A hook 3 mm thick holds a drone's folding arm open by pulling on a small stud, and this part is that stud. It must let a mechanic take up wear and tolerance by up to 0.5 mm either way, then stay put. An M5 button-head screw, its head 9.5 mm across, fixes it to a flat face 28 mm from the hook's pivot. The hook's slot is 8.4 mm wide where it comes to rest, and the hook must not slip off over the end. The pull reaches 1,300 N, square to the screw. Rain, dust and crop chemicals reach it. Each drone has four, so 8,000 are needed a year.

The adjustment comes from a hole drilled 0.5 mm off centre: half a turn shifts the stud by 1 mm in all. The part is otherwise round, so it is turned from 303 bar, which cuts freely and resists the weather, then drilled in a jig.

The stud is 8 mm across and 3.4 mm long, which leaves the 3 mm hook 0.4 mm of play. The pull presses on it with 1,300 / (8 × 3) = 54 MPa. Beside the 5.1 mm hole the thinnest wall is 0.95 mm, backed by the screw.

A 12.5 mm rim keeps the hook on and stands out past the screw's head, so fingers can turn it while the screw is loose. The pull tries to turn the stud with at most 1,300 N × 0.5 mm = 0.65 N m, which friction under the tightened screw has to hold.

The model, in CadQuery:

```python
"""Latch eccentric. Turned by its rim until the hook draws the arm tight, then clamped by its screw. The rim is knurled; the knurl isn't drawn."""

import cadquery as cq

STUD_D = 8
ECCENTRIC, ECCENTRIC_BORE, ECCENTRIC_RIM, ECCENTRIC_L, ECCENTRIC_H = 0.5, 5.1, 12.5, 3.4, 6  # sets the latch's grip

result = (
    cq.Workplane("XY")
    .circle(STUD_D / 2)
    .extrude(ECCENTRIC_L)
    .union(
        cq.Workplane("XY")
        .workplane(offset=ECCENTRIC_L)
        .circle(ECCENTRIC_RIM / 2)
        .extrude(ECCENTRIC_H - ECCENTRIC_L)
    )
    .cut(
        cq.Workplane("XY")
        .center(0, -ECCENTRIC)
        .circle(ECCENTRIC_BORE / 2)
        .extrude(ECCENTRIC_H)
    )
)
```
